Design one gear that serves in both idler places of a pool cleaner's open drive.

- Mesh: module 2, 20 degrees, face width 8 mm. Datum is the gear's own axis. In the first place an 18-tooth pinion lies 45 mm to one side and the second idler 54 mm to the other. The second idler also drives a 33-tooth gear 60 mm away, 27 degrees off the line of the other axes.
- Axle: a fixed plastic stub, 8 mm across. A boss 13 mm across and a 10 mm washer stand 8.4 mm apart and hold the gear endwise.
- Speed: 53 rpm, both ways.
- Load: 89 N at the teeth in normal running, 167 N at stall. Driver and driven gear push nearly the same way, so the bore sees up to 353 N.
- Runs in pool water with some sand; no grease.
- 120,000 a year.

Centre distances of 45, 54 and 60 mm at module 2 all call for 27 teeth. Since the two idlers are alike, one mould serves both places.

The gear turns on a plastic stub without grease, so it is moulded in acetal, which slides well in water. At stall the bore carries 353 N over 8.2 x 8 mm, or 5.4 MPa. The teeth see 167/(8 x 2 x 0.35) = 30 MPa, about half of what acetal bears.

Teeth are thinned so that each pair has 0.3 mm of backlash, which leaves room for moulding scatter and fine grit. The bore has 0.2 mm of play.

A solid disc would shrink unevenly and pull the teeth out of round. Pockets from both faces leave a web of 2.6 mm, a hub wall of 2.6 mm and a rim of about 2.5 mm under the teeth, so all sections cool alike. Hub and teeth keep the full 8 mm width, which leaves 0.4 mm of end play.

CAD program (CadQuery, mm):

```python
"""Idler gear."""

import math
import cadquery as cq

MODULE = 2
IDLER_TEETH = 27
GEAR_W = 8
BACKLASH = 0.3
STUB_D = 8


def tan(degrees):
    return math.tan(math.radians(degrees))


def polar(radius, degrees):
    return radius * math.cos(math.radians(degrees)), radius * math.sin(math.radians(degrees))


def turned(profile):
    """An outline (radius, z) revolved about z."""
    return cq.Workplane("XZ").polyline(profile).close().revolve(360, (0, 0, 0), (0, 1, 0))


def collar(bore, d, z0, z1, draft):
    """A ring wall that thins from z0 to z1."""
    lean = abs(z1 - z0) * tan(draft)
    return turned([(bore / 2, z0), (d / 2, z0), (d / 2 - lean, z1), (bore / 2 + lean, z1)])


def gear_outline(teeth, phase):
    """Involute teeth, 20 degrees; the first points at phase."""
    pitch_r = MODULE * teeth / 2
    base, tip, root = pitch_r * math.cos(math.radians(20)), pitch_r + MODULE, pitch_r - 1.25 * MODULE

    def unwound(r):
        a = math.acos(min(base / r, 1))
        return math.degrees(math.tan(a) - a)

    def half(r):
        return 90 / teeth - math.degrees(BACKLASH / 4 / pitch_r) + unwound(pitch_r) - unwound(r)

    start = max(base, root + 0.3)
    radii = [start + (tip - start) * k / 4 for k in range(5)]
    step = 360 / teeth
    wp = cq.Workplane("XY").moveTo(*polar(start, phase - half(start)))
    for k in range(teeth):
        a = phase + k * step
        rise = [polar(r, a - half(r)) for r in radii]
        fall = [polar(r, a + half(r)) for r in radii[::-1]]
        wp = (
            wp.spline(rise[1:], includeCurrent=True)
            .lineTo(*fall[0])
            .spline(fall[1:], includeCurrent=True)
            .threePointArc(polar(root, a + step / 2), polar(start, a + step - half(start)))
        )
    return wp.close()


bore_r = (STUB_D + 0.2) / 2
mouth_r = (STUB_D + 1) / 2
bore = turned([
    (0, 0),
    (mouth_r, 0),
    (bore_r, mouth_r - bore_r),
    (bore_r, GEAR_W),
    (0, GEAR_W),
])

idler = (
    gear_outline(IDLER_TEETH, 0)
    .extrude(GEAR_W)
    .cut(collar(13.4, 44, GEAR_W, 5.3, 1))
    .cut(collar(13.4, 44, 0, 2.7, 1))
    .cut(bore)
)

result = idler
```
